Left half of a model truck's gearbox, 60,000 a year. Datum: differential axis at the split; x left, y rearward, z up.

- Bearings 5 x 11 x 4 from x = 11 to 15, at (y, z) = (0, 0) and (18.1, 30.1).
- Idler pin, 5 x 20 mm, half in each side, at (6.2, 23.2); the idler's bearings end at x = 4.
- Differential: radius 16.5 mm, to x = 10.75.
- Motor can: 36 mm, axis (42, 16.3), passing alongside.
- Right half: M3 screws from the left at (-15, -16), (18.5, -16), (1.5, 38.8).
- Tower at y = -12: M3 at x = 7, z = 24, 32, 40; those at 24 and 40 also hold the chassis, through the tower. Skid at z = -30: x = 7, y = -7, 10. Bumper stay at z = 44: x = 7, y = 10.
- Suspension arm: 3 mm pin along y at x = 24, z = -25; fork gap 24.1 mm.

Loads: 122 N at the gear teeth; 120 N down and 4.2 N m of twist at the arm pin. Grease inside, grit outside.

Shafts must stay in line under load, so the half is PA6-GF30, injection moulded with side pins for the cross holes. The shell has 2.5 mm walls and a 3 mm end wall, and its rear is scooped out to clear the motor can, which leaves the wall there about 2 mm thick.

Bearings push into seats of 10.97 mm, 4 mm deep, against a lip. Bosses 15 mm across stand out from the end wall to give that depth. The idler's pin sits in a long boss that stops just short of the idler, with a narrow nose that meets only the bearing's inner ring.

The arm's lug is one solid with the case and 23.6 mm long, nearly filling the fork, so that it resists the damper's twist. Its hole is 3.05 mm, a snug fit, and a 5.5 mm hole cores the lug's root.

Blocks inside the walls give the outer M3 screws 7.5 to 8.5 mm of depth. Their holes run on into the case, and the screws plug them. The seats are moulded and not bored in line with the other half, so a poor pair can run stiff.

The part in FreeCAD (millimetres):

```python
"""Left gearbox half. One half; the right one carries the motor plate."""

import FreeCAD as App
import Part
from FreeCAD import Vector
from math import acos, atan2, cos, degrees, dist, radians, sin, tan

DRAFT, WALL = 0.7, 2.5
PILOT = 2.5
CLEAR = 3.2
PIN_SEAT = 3.05
BORE = 5
RACE = 11
BEARING_W = 4
SEAT = RACE - 0.03
TYRE_R = 54
FORK = 18
LUG_HALF = 11.8
REAR_PIN_X = 24
REAR_DROP = 15
DIFF_Z = 64
SPUR_MODULE = 25.4 / 48
MODULE = 0.5
PINION = 21
SPUR = 83
INPUT = 23
IDLER = 32
RING = 64
IDLER_WAY, INPUT_WAY, MOTOR_WAY = 75, 30, -30
CASE_IN, CASE_OUT, CASE_FRONT, CASE_TOP, CASE_BOTTOM = 11, 14, -12, 44, -30
CASE_SCREWS = [(-15, -16), (18.5, -16), (1.5, 38.8)]
CASE_HOLE_X, CASE_FRONT_HOLES, CASE_BOTTOM_HOLES, CASE_TOP_HOLE = 7, (24, 32, 40), (-7, 10), 10  # the middle front holes hold the tower
MOTOR_D = 36

X, Y, Z = Vector(1, 0, 0), Vector(0, 1, 0), Vector(0, 0, 1)


def polar(r, angle, about=(0, 0)):
    return about[0] + r * cos(radians(angle)), about[1] + r * sin(radians(angle))


IDLER_AT = polar(MODULE * (RING + IDLER) / 2, IDLER_WAY)
INPUT_AT = polar(MODULE * (IDLER + INPUT) / 2, INPUT_WAY, IDLER_AT)
MOTOR_AT = polar(SPUR_MODULE * (SPUR + PINION) / 2, MOTOR_WAY, INPUT_AT)


def belt(a, b):
    """The outline drawn tight round two circles (x, y, r), seen from the front (x, z)."""
    way = degrees(atan2(b[1] - a[1], b[0] - a[0]))
    turn = degrees(acos((a[2] - b[2]) / dist(a[:2], b[:2])))

    def at(circle, angle):
        x, z = polar(circle[2], angle, circle)
        return Vector(x, 0, z)

    a1, a2, a3 = at(a, way + turn), at(a, way + 180), at(a, way - turn)
    b1, b2, b3 = at(b, way - turn), at(b, way), at(b, way + turn)
    return Part.Wire([
        Part.Arc(a1, a2, a3).toShape(),
        Part.LineSegment(a3, b1).toShape(),
        Part.Arc(b1, b2, b3).toShape(),
        Part.LineSegment(b3, a1).toShape(),
    ])


def walls(t, x0, x1):
    """The case's outline, moved in by t, as a solid that narrows from x0 to x1."""
    corners = [
        (-20 + t, CASE_BOTTOM + t),
        (24 - t, CASE_BOTTOM + t),
        (24 - t, 10),
        (28 - t, 24),
        (28 - t, CASE_TOP - t),
        (CASE_FRONT + t, CASE_TOP - t),
        (CASE_FRONT + t, 17 - t * 0.4),
        (-20 + t, 9 - t * 0.4),
    ]
    corners = [Vector(x0, y, z) for y, z in corners]
    count = len(corners)
    length = abs(x1 - x0)
    inset = length * tan(radians(DRAFT))
    shift = Vector(x1 - x0, 0, 0)

    # rounded corners: an arc at each end and a cone between them
    near, far, faces = [], [], []
    for i, corner in enumerate(corners):
        before = (corner - corners[i - 1]).normalize()
        after = (corners[(i + 1) % count] - corner).normalize()
        n0, n1 = X.cross(before), X.cross(after)  # into the outline
        turn = atan2(X.dot(before.cross(after)), before.dot(after))
        r = 1.5 if turn > 0 else -1.5
        centre = corner + (n0 + n1) * (r / (1 + before.dot(after)))
        normals = (n0, (n0 + n1).normalize(), n1)
        near.append([centre - n * r for n in normals])
        far.append([centre + shift - n * (r - inset) for n in normals])
        slant = Part.LineSegment(near[i][0], far[i][0]).toShape()
        faces.append(slant.revolve(centre, Vector(1 if turn > 0 else -1, 0, 0), degrees(abs(turn))))

    # flat sides
    for i in range(count):
        j = (i + 1) % count
        faces.append(Part.Face(Part.makePolygon([near[i][2], near[j][0], far[j][0], far[i][2], near[i][2]])))

    # ends
    for rim in (near, far):
        edges = []
        for i in range(count):
            edges.append(Part.Arc(*rim[i]).toShape())
            edges.append(Part.LineSegment(rim[i][2], rim[(i + 1) % count][0]).toShape())
        faces.append(Part.Face(Part.Wire(edges)))

    motor_r = (MOTOR_D + 1 + 1.7 * t) / 2
    motor = Part.makeCone(motor_r, motor_r + inset, length, Vector(x0, *MOTOR_AT), shift)
    return Part.Solid(Part.Shell(faces)).cut(motor)


def block(w, h, spot, x0, x1, taper):
    """A w by h block about spot (y, z) that narrows from x0 to x1."""
    ends = []
    for x, inset in ((x0, 0), (x1, abs(x1 - x0) * tan(radians(taper)))):
        a, b = w / 2 - inset, h / 2 - inset
        y, z = spot
        ends.append(Part.makePolygon([
            Vector(x, y - a, z - b),
            Vector(x, y + a, z - b),
            Vector(x, y + a, z + b),
            Vector(x, y - a, z + b),
            Vector(x, y - a, z - b),
        ]))
    return Part.makeLoft(ends, True, True)


def blocks(w, h, spots):
    return [block(w, h, spot, inside, CASE_HOLE_X - 3.2, DRAFT) for spot in spots]


def bosses(d, spots, x0, x1):
    length = abs(x1 - x0)
    end_r = d / 2 - length * tan(radians(DRAFT))
    return [Part.makeCone(d / 2, end_r, length, Vector(x0, y, z), Vector(x1 - x0, 0, 0)) for y, z in spots]


def holes(d, spots, x0, x1):
    return [Part.makeCylinder(d / 2, x1 - x0, Vector(x0, y, z), X) for y, z in spots]


def cored(d, spots, mouth, floor):
    """Deep holes, d across at half their depth, with draft for their core pins."""
    return bosses(d + abs(mouth - floor) * tan(radians(DRAFT)), spots, mouth, floor)


inside, outside, split = CASE_IN, CASE_OUT, 0
pin = (REAR_PIN_X, TYRE_R - REAR_DROP - DIFF_Z)

# the arm's lug
profile = Part.Face(belt((CASE_IN, CASE_BOTTOM + 7, 6.8), (*pin, 4.6)))
profile.translate(Vector(0, -300, 0))
lug = block(2 * LUG_HALF, 14, (0, CASE_BOTTOM + 7.1), outside, pin[0] + 5, 0.55)
lug = lug.common(profile.extrude(Vector(0, 600, 0)))

case = walls(0, outside, split).fuse(lug).cut(walls(WALL, split, inside))

case = case.multiFuse(
    blocks(8, 6.2, [(CASE_FRONT + 4.5, z) for z in CASE_FRONT_HOLES])
    + blocks(6.2, 7.5, [(y, CASE_BOTTOM + 4.25) for y in CASE_BOTTOM_HOLES])
    + blocks(6.2, 7, [(CASE_TOP_HOLE, CASE_TOP - 4)])
    + bosses(6.6, CASE_SCREWS, inside, split)
    + bosses(12.4, [IDLER_AT], inside, BEARING_W + 0.8)
    + bosses(6.9, [IDLER_AT], BEARING_W + 0.8, BEARING_W + 0.2)
    + bosses(15, [(0, 0), INPUT_AT], outside, CASE_IN + BEARING_W + 1.3)
).removeSplitter()

cutters = (
    holes(SEAT, [(0, 0), INPUT_AT], inside, inside + BEARING_W)
    + holes(RACE - 1.6, [(0, 0), INPUT_AT], inside, 18)
    + holes(BORE + 0.05, [IDLER_AT], 0, 10.2)
    + cored(CLEAR + 0.1, CASE_SCREWS, split, outside)
    + [Part.makeCylinder(PIN_SEAT / 2, 2 * FORK, Vector(pin[0], -FORK, pin[1]), Y)]
    + [Part.makeCylinder(5.5 / 2, 2 * FORK, Vector(17, -FORK, CASE_BOTTOM + 6), Y)]
    + [Part.makeCylinder(PILOT / 2, 9, Vector(CASE_HOLE_X, CASE_FRONT, z), Y) for z in CASE_FRONT_HOLES]
    + [Part.makeCylinder(PILOT / 2, 9, Vector(CASE_HOLE_X, y, CASE_BOTTOM), Z) for y in CASE_BOTTOM_HOLES]
    + [Part.makeCylinder(PILOT / 2, 8, Vector(CASE_HOLE_X, CASE_TOP_HOLE, CASE_TOP), -Z)]
)
for cutter in cutters:
    case = case.cut(cutter)

result = case.removeSplitter()
Part.show(result)
```
